Design the adapter between an arm's last joint and its hand. Hands must be exchangeable on the pattern of ISO 9409-1-31.5-4-M5: four M5 threads on a 31.5 mm circle and a 20 mm centre bore. The dowel and raised rim aren't needed.

The joint's output face is the datum. It is 54 mm across, with twelve M3 threads, 6 mm deep, on a 40 mm circle. A spigot 28.95 mm across stands 3.5 mm out of it. A 4.5 mm cable comes through the centre and goes on into the hand.

The joint turns the hand with 22 N m. If the hand jams, 47 N m comes through before the current limit acts. The hand holds 3 kg, 120 mm from the datum.

The adapter stays on the arm when hands are changed, and nothing may stand above its outer face. Six a year, outdoors.

Two bolt circles, 40 and 31.5 mm, have to share a 54 mm face. Four M3 screws at 0°, 90° and so on, with the M5 threads turned by 45°, leave 14 mm between centres.

The M3 heads sink into counterbores, so the outer face stays flat and the adapter remains on the arm. It is 17 mm thick: an M3 × 16 screw bearing at 11 mm still gets 5 mm into the joint, and its head stays below the face. The M5 threads are blind, 9.5 mm deep.

At 22 N m each M3 screw has to hold 275 N by friction. In a jam it rises to 588 N, and even in pure shear that is about 117 MPa. So the screws don't break, but on their own they would let the adapter slip: an M3 screw of class 8.8, set to 1.2 N m, clamps with about 2 kN, and at a friction of 0.15 that holds 300 N. This is enough for 22 N m and only about half of what a jam asks. The adapter would then shift within the play of its 3.4 mm holes, and repeated jams could work the screws loose.

The screws alone therefore don't do. The adapter is also bonded to the joint's output face with retaining compound and its activator, kept 1 mm off all twelve threads and 2 mm off the outer rim, so that none creeps into the joint. It cures before the arm is run. Even if the bond took all 47 N m, it would bear only about 2.2 MPa. Such compounds hold 15 MPa or more on steel, and a third of that on anodised aluminium would still be twice what is needed. The price is that the adapter no longer comes off without heat that would harm the joint's seals and grease, so the two are replaced together.

The piece is 7075-T6, for its short threads, and milled. For outdoor use it is anodised before it is bonded; a layer of 10 µm takes about 0.01 mm of the 0.05 mm play on the spigot. A 29 mm recess, 3.8 mm deep, centres it on the spigot. The 20 mm bore passes the cable.

CAD program (CadQuery, mm):

```python
"""Tool flange."""

import cadquery as cq

CLEAR = {2: 2.4, 2.5: 2.9, 3: 3.4, 4: 4.5, 5: 5.5, 6: 6.6, 8: 9}  # clearance holes, ISO 273

PILOT_H = 3.5

SHAFT = 24
OUT_D = 54
OUT_PCD = 40
PILOT = SHAFT + 5

TOOL_T, TOOL_PCD, TOOL_BORE = 17, 31.5, 20  # bolt circle and bore of ISO 9409-1-31.5-4-M5, without its dowel and rim

flange = (
    cq.Workplane("XY")
    .circle(OUT_D / 2)
    .circle(TOOL_BORE / 2)
    .extrude(TOOL_T)
    .faces("<Z")
    .workplane()
    .hole(PILOT, PILOT_H + 0.3)
    .faces("<Z or >Z")
    .edges()
    .chamfer(0.3)
)

# the face at z = 0 is also bonded to the joint, as these screws alone would slip in a jam
flange = (
    flange.faces(">Z")
    .workplane()
    .polarArray(OUT_PCD / 2, 0, 360, 4)
    .cboreHole(CLEAR[3], 5.8, TOOL_T - 11)
)
flange = (
    flange.faces(">Z")
    .workplane()
    .polarArray(TOOL_PCD / 2, 45, 360, 4)
    .hole(5, 9.5)
)

result = flange
```
